Two small drawers sit side by side on a 1.5 mm steel shelf, and its middle would sag between the side walls. Hang it on the wall behind: take 100 N downward.

Measure x from the cabinet's middle, y from the frame's front, z from the shelf's top. The back wall's face is at y = 430, with a hole for a 4.8 screw from behind at x = -23, z = 186. The next shelf's underside is at z = 198.5. The drawers' guides leave x = -17 to 26 free. The drawer fronts end at y = 0 with a gap of 10 between them, which should not open into the cabinet.

In the top row a cable grommet, 44 across, hangs 3 below the shelf above at x = 4.5, y = 211.5. Its bundle, 28 across, drops and runs back at z = 143.5 on the right of x = -10, and needs a tie at y = 340. One piece for all three rows, 1,500 a year.

An upright sheet is very stiff in its own plane, so I make a wall 198.2 high from 1.5 mm galvanised steel and let the shelf hang on it. It clears the shelf above by 0.3.

A foot 24 wide runs along the shelf for spot welds, which spread the 100 N along the joint. At the rear a tab turns left onto the back wall, with a 3.7 pilot at x = -23, z = 186 for the screw.

The web stands at the left, from x = -12 to -10.5, and leaves the lane to its right open for the cable bundle. A front flange, also 24 wide, covers the 10 gap between the drawer fronts.

A notch 56 long and 6 deep in the top edge clears the grommet, and two 12 x 5 slots at y = 340 take the cable tie. Only the top row uses them, but cutting them in every piece keeps one part for all rows.

CAD program (CadQuery, mm):

```python
"""Divider. A bracket for the middle of its shelf: welded along its foot, and screwed to the back wall at its top."""

import cadquery as cq

SHEET = 1.5
FRAME_PILOT = 3.7
BACK_Y = 430
SCREEN_Y = (240, 735)
DIVIDER_W = 24
DIVIDER_SCREW = (-23, 186)
HALF_TRAY_H = 200
TOP_BAY_Z = 1700
TERMINAL_SHOULDER = 39
HEAVY_TIE = (12, 5, 12)  # a pair of slots: length, width, pitch
LOOM_Z = 1845
DIVIDER_TIE_Y = 340
GROMMET_HOLE = 40
LOOM_Y = SCREEN_Y[0] - SHEET - TERMINAL_SHOULDER + 12


def strip(plane, a, b):
    """Section of sheet bent to an inner radius of one thickness; its legs a and b run along x and y from the outer corner."""
    return (
        cq.Workplane(plane)
        .moveTo(a, 0)
        .lineTo(2 * SHEET, 0)
        .tangentArcPoint((0, 2 * SHEET), relative=False)
        .lineTo(0, b)
        .lineTo(SHEET, b)
        .lineTo(SHEET, 2 * SHEET)
        .tangentArcPoint((2 * SHEET, SHEET), relative=False)
        .lineTo(a, SHEET)
        .close()
    )


top, half, (x, z) = HALF_TRAY_H - SHEET - 0.3, DIVIDER_W / 2, DIVIDER_SCREW

foot = strip(cq.Plane.named("XZ", (-half, 2 * SHEET, 0)), DIVIDER_W, top).extrude(-(BACK_Y - 5 * SHEET))

back_plane = cq.Plane(origin=(SHEET - half, BACK_Y, 2 * z - top), xDir=(-1, 0, 0), normal=(0, 0, 1))
back = strip(back_plane, SHEET - half - (x - 9), 10).extrude(2 * (top - z))
pilot = cq.Workplane("XZ", origin=(0, BACK_Y, 0)).center(x, z).circle(FRAME_PILOT / 2).extrude(SHEET)

# clear of the top shelf's grommet
notch = (
    cq.Workplane("YZ", origin=(-half, 0, 0))
    .center(LOOM_Y, top)
    .rect(GROMMET_HOLE + 16, 12)
    .extrude(half)
    .edges("|X")
    .fillet(3)
)

front = strip(cq.Plane.named("XY", (-half, 0, 2 * SHEET)), DIVIDER_W, 20).extrude(top - 2 * SHEET)

# two slots leave a bridge for a cable tie
length, width, pitch = HEAVY_TIE
tie_slots = (
    cq.Workplane("YZ", origin=(-half, 0, 0))
    .center(DIVIDER_TIE_Y, LOOM_Z - TOP_BAY_Z - SHEET)
    .pushPoints([(0, -pitch / 2), (0, pitch / 2)])
    .rect(length, width)
    .extrude(half)
)

result = foot.union(back).cut(pilot).cut(notch).union(front).cut(tie_slots)
```
